House a small camera so that a motor can tilt it from 90° down to 20° up. Origin on the tilt axis, x left along it, y aft, z up, mm, camera level.

The motor's rotor, 16.2 round with a 4.2 hollow shaft, ends at x 9.2 and carries the housing alone, by two M1.6 screws at z ±4.5. The housing may cover the rotor as far as x 11.2.

The sensor module, centred on x -2.5, enters from the right. Its board is 12 square, 4 to 4.8 behind the axis. The front of its 9 square lens holder lies at y -6.6 and is glued. The lens screws in from the front: M7 thread, then a 12.4 head from y -9.3 to -11.3, with 0.5 more for focusing.

An end cap with a 16.7 spigot, 2 deep, closes the right end at x -11.3.

Behind, a fixed arm stands at y 9.8. A fixed finger, 2.4 wide, enters the left rim behind the axis, at radius 8.3 to 9.3 and as far as x 9.5, and should limit the tilt 2° beyond each end.

The arm at y 9.8 limits the radius, so the housing is a tube of 19.2 mm, which passes it with 0.2 mm to spare. It is moulded in ABS with a 1.2 mm wall: light, and easy to glue. The core draws out along the tilt axis, and a slide forms the front.

A 1.4 mm wall across the tube takes the two motor screws, with a 4.6 mm hole for the leads. Beyond it a 2 mm deep recess of 16.4 mm fits over the rotor and centres the housing. Its rim has a notch cut to the finger's sweep from -92 to 22 degrees, so the end stop needs no extra piece.

Inside the front, the round bore is filled to a flat at y -6.6, where the lens holder is glued. The core's draft leans this flat by 0.6°, or 0.09 mm across the holder, so a jig must hold the holder square to the axis while the glue fills the gap and sets.

The snout is 15 mm across and ends at y -11. A 12.6 mm bore takes the lens head and goes 0.5 mm deeper than its seat, so the lens can be screwed into focus.

CAD program (build123d, mm):

```python
"""Camera barrel. Open toward the end cap; its other end fits over the pitch motor's rotor and is screwed to it."""

import math
from build123d import *

DRAFT = 0.6
SIDES = (1, -1)  # left, right
BARREL_D = 19.0
BARREL_X = (-19.0, -11.3, 11.2)  # end cap, its seam, the barrel's end at the pitch motor
LENS_X, SNOUT_D, SNOUT_END = -2.5, 15.0, 11.0
LENS_SEAT, LENS_HEAD_D, LENS_THREAD = 9.3, 12.4, 7.0  # M7 x 0.35
FOCUS = 0.5  # room behind the lens's head, to screw it into focus
LAND = 6.6  # flat inside the barrel that the lens holder is glued to
GIMBAL_MOTOR_D = 16.2
GIMBAL_PITCH = 4.5
FLANGE, FLANGE_BORE = 1.4, 4.6  # the wall that is screwed to the motor, and its hole for the leads
PITCH_FACE = BARREL_X[2] - 2  # the pitch motor's rotor stands in the barrel's end
PITCH_RANGE = (-90, 20)
STOP_MARGIN, FINGER = 2, 2.4  # the fixed finger, this wide, meets the ends of its notch so many degrees beyond the range


def tan(degrees):
    return math.tan(math.radians(degrees))


def polar(radius, degrees):
    return radius * math.cos(math.radians(degrees)), radius * math.sin(math.radians(degrees))


def rect(x0, x1, y0, y1, radius=0):
    return [(x0, y0, radius), (x1, y0, radius), (x1, y1, radius), (x0, y1, radius)]


def outline(corners, z=0, grow=0):
    """The closed outline through corners (x, y, radius) at height z, moved outward by grow."""
    points = [Vector(c[0], c[1], z) for c in corners]
    turn = math.copysign(1, sum(a.cross(b).Z for a, b in zip(points, points[1:] + points[:1])))
    arcs = []
    for k, corner in enumerate(corners):
        come, go = (points[k] - points[k - 1]).normalized(), (points[(k + 1) % len(points)] - points[k]).normalized()
        tip = points[k] + Vector(come.Y + go.Y, -come.X - go.X) * (turn * grow / (1 + come.dot(go)))
        if len(corner) < 3 or not corner[2]:
            arcs.append([tip])
            continue
        radius = max(corner[2] + grow * math.copysign(1, turn * come.cross(go).Z), 0.2)
        half = math.acos(come.dot(go)) / 2
        reach = radius * math.tan(half)
        arcs.append([tip - come * reach, tip + (go - come).normalized() * (radius / math.cos(half) - radius), tip + go * reach])
    edges = []
    for arc, following in zip(arcs, arcs[1:] + arcs[:1]):
        edges += [Edge.make_three_point_arc(*arc)] if len(arc) > 1 else []
        edges.append(Edge.make_line(arc[-1], following[0]))
    return Wire(edges)


def stack(corners, levels):
    """A solid of one outline through levels (z, grow): a drafted or bevelled extrusion."""
    return Solid.make_loft([outline(corners, z, grow) for z, grow in sorted(levels)], ruled=True)


def prism(corners, z0, z1, draft=DRAFT, grow=0):
    """The outline at z0, extruded to z1; it narrows on the way by draft."""
    if not draft:
        return Solid.extrude(Face(outline(corners, z0, grow)), (0, 0, z1 - z0))
    return stack(corners, [(z0, grow), (z1, grow - abs(z1 - z0) * tan(draft))])


def peg(x, y, d, z0, z1, draft=DRAFT):
    """A round of diameter d at z0, extruded to z1; it narrows on the way by draft."""
    base = Plane((x, y, z0), x_dir=(1, 0, 0), z_dir=(0, 0, z1 - z0))
    high = abs(z1 - z0)
    return Solid.make_cone(d / 2, d / 2 - high * tan(draft), high, base) if draft else Solid.make_cylinder(d / 2, high, base)


def bosses(places, d, z0, z1, draft=DRAFT, on=Plane.XY):
    add([on * peg(x, y, d, z0, z1, draft) for x, y in places])


def holes(places, d, z0, z1, draft=0, on=Plane.XY):
    add([on * peg(x, y, d, z0, z1, draft) for x, y in places], mode=Mode.SUBTRACT)


def swing_room(low, high):
    """What a finger sweeps, as an outline, while it turns from low to high degrees about the origin and on by the stops' margin."""
    middle, half = (low + high) / 2, (high - low) / 2 + STOP_MARGIN
    x, y = polar(-FINGER / 2 / polar(1, half)[1], middle)
    return [(x, y)] + shifted([polar(15, middle + k * half) for k in (-1, 0, 1)], (x, y))


def shifted(places, at):
    return [(x + at[0], y + at[1]) for x, y in places]


CENTRE = [(0, 0)]
ALONG_X = Plane.YZ  # outlines in (y, z), heights along +x
AHEAD = Plane.XZ  # outlines in (x, z), heights along -y
GIMBAL_HOLES = [(0, s * GIMBAL_PITCH) for s in SIDES]  # one above the other


def pitch_notch():
    """In the barrel's rim, behind and below, for the fixed finger."""
    return ALONG_X * prism(swing_room(*PITCH_RANGE), PITCH_FACE, BARREL_X[2], 0)


_, mouth, end = BARREL_X
lens = [(LENS_X, 0)]
with BuildPart() as barrel:
    bosses(CENTRE, BARREL_D + 0.2, mouth, end, on=ALONG_X)
    bosses(lens, SNOUT_D, 0, SNOUT_END, on=AHEAD)
    bore = peg(0, 0, BARREL_D - 2.2, mouth, PITCH_FACE - FLANGE)
    land = prism(rect(-BARREL_D, -LAND, -10, 10), mouth + 3, end, -DRAFT, -0.1)
    add(ALONG_X * (bore - land), mode=Mode.SUBTRACT)
    holes(lens, LENS_HEAD_D + 0.2, SNOUT_END, LENS_SEAT - FOCUS, on=AHEAD)
    holes(lens, LENS_THREAD + 0.2, LAND - 0.5, LENS_SEAT, on=AHEAD)
    holes(CENTRE, GIMBAL_MOTOR_D + 0.2, PITCH_FACE, end, -3, on=ALONG_X)
    add(pitch_notch(), mode=Mode.SUBTRACT)
    holes(GIMBAL_HOLES, 1.8, PITCH_FACE - FLANGE, PITCH_FACE, on=ALONG_X)
    holes(CENTRE, FLANGE_BORE, PITCH_FACE - FLANGE, PITCH_FACE, on=ALONG_X)

result = barrel.part
```
